Design the shaft that takes a belt pulley's torque into the strain wave gear of a robot's wrist. It sees 0.32 N m continuously, 0.8 N m at the peak, reversing, at up to 6,000 rpm.

All positions are from its inner end. A ball bearing 8 × 16 × 5 sits at 0 to 5 mm. The wave generator has an 8 mm bore and a hub 12 mm long, whose outer face must stop at 31.5 mm; a loose spacer and a shim fill the room between it and the small bearing. A ball bearing 15 × 28 × 7 starts at 32.5 mm. A seal with a 15 mm lip follows, from 39.5 to 42.5 mm. The pulley, 8 mm bore and 9 mm long, starts at 43 mm and is drawn on by an M3 × 8 screw through a steel disc, 32 mm across and 1.2 mm thick. Generator and pulley are each driven by a 2 mm key. 400 a year.

The neighbours slide on from both ends, so the shaft is thickest in the middle. A collar, 18 mm across and 1 mm wide, fills the gap between 31.5 and 32.5 mm: the generator stops on one side, the large bearing on the other.

The 15.01 mm seat gives that bearing a light press fit and runs on under the seal. Both ends are 7.98 mm, so that bearing, spacer, shim, generator and pulley slide on. The shaft ends at 51.5 mm, 0.5 mm inside the pulley, so the disc under the M3 screw clamps the pulley and doesn't bottom on the shaft. Without the disc the screw's head, under 6 mm across, would slip into the 8 mm bore.

The key seats are 8 mm long for the generator and 6 mm for the pulley. The shorter key bears 0.8 / 0.004 = 200 N on 0.8 × 4 mm, or 63 MPa. I use 42CrMo4, turned, with the seats ground for the bearings and the seal lip.

The part in FreeCAD (millimetres):

```python
"""B input shaft."""

import math
import FreeCAD as App
import Part
from FreeCAD import Vector

X, Y, Z = Vector(1, 0, 0), Vector(0, 1, 0), Vector(0, 0, 1)
PITCH = {3: 0.5}
DRILL_POINT = 140
KEYS = {8: (2, 1.2)}  # DIN 6885 keys by shaft: width, depth in the shaft
B_SHAFT = [(7.98, 31.5), (18, 1), (15.01, 10.5), (7.98, 8.5)]
EDGE = 0.3


def spun(corners):
    """A solid about z from its half section (radius, z)."""
    points = [Vector(r, 0, z) for r, z in corners]
    return Part.Face(Part.makePolygon(points + points[:1])).revolve(Vector(), Z, 360)


def half_section():
    """The corners (radius, z) of the turned piece, up the outside, with its edges broken."""
    (d0, l0), (d1, l1), (d2, l2), (d3, l3) = B_SHAFT
    r0, r1, r2, r3 = d0 / 2, d1 / 2, d2 / 2, d3 / 2
    z1 = l0
    z2 = z1 + l1
    z3 = z2 + l2
    z4 = z3 + l3
    return [
        (0, 0), (r0 - EDGE, 0), (r0, EDGE), (r0, z1),
        (r1 - EDGE, z1), (r1, z1 + EDGE), (r1, z2 - EDGE), (r1 - EDGE, z2),
        (r2, z2), (r2, z3 - EDGE), (r2 - EDGE, z3),
        (r3, z3), (r3, z4 - EDGE), (r3 - EDGE, z4), (0, z4),
    ]


def key_seat(shaft, z, length):
    width, depth = KEYS[shaft]
    radius = width / 2 - 0.001
    floor = shaft / 2 - depth
    arcs = []
    for start, side, end in ((0, 1, 1), (90, -1, 1), (180, -1, -1), (270, 1, -1)):
        centre = Vector(floor, side * (width / 2 - radius), z + end * (length / 2 - radius))
        angles = [math.radians(start + turn) for turn in (0, 45, 90)]
        arcs.append([centre + Y * (radius * math.cos(a)) + Z * (radius * math.sin(a)) for a in angles])
    edges = []
    for arc, after in zip(arcs, arcs[1:] + arcs[:1]):
        edges.append(Part.Arc(*arc).toShape())
        edges.append(Part.LineSegment(arc[-1], after[0]).toShape())
    return Part.Face(Part.Wire(edges)).extrude(X * (depth + 0.01))


def centre_thread(z, size=3, depth=7.5):
    drill = round(size - PITCH[size] + 0.01, 1)
    deep = depth + 2 * PITCH[size]
    point = drill / 2 / math.tan(math.radians(DRILL_POINT / 2))
    return spun([
        (0, z + 0.01), (size / 2, z + 0.01), (size / 2, z - depth),
        (drill / 2, z - depth), (drill / 2, z - deep), (0, z - deep - point),
    ])


length = sum(step for _, step in B_SHAFT)

result = spun(half_section())
for cutter in (centre_thread(length), key_seat(8, 26, 8), key_seat(8, 47, 6)):
    result = result.cut(cutter)

Part.show(result)
```
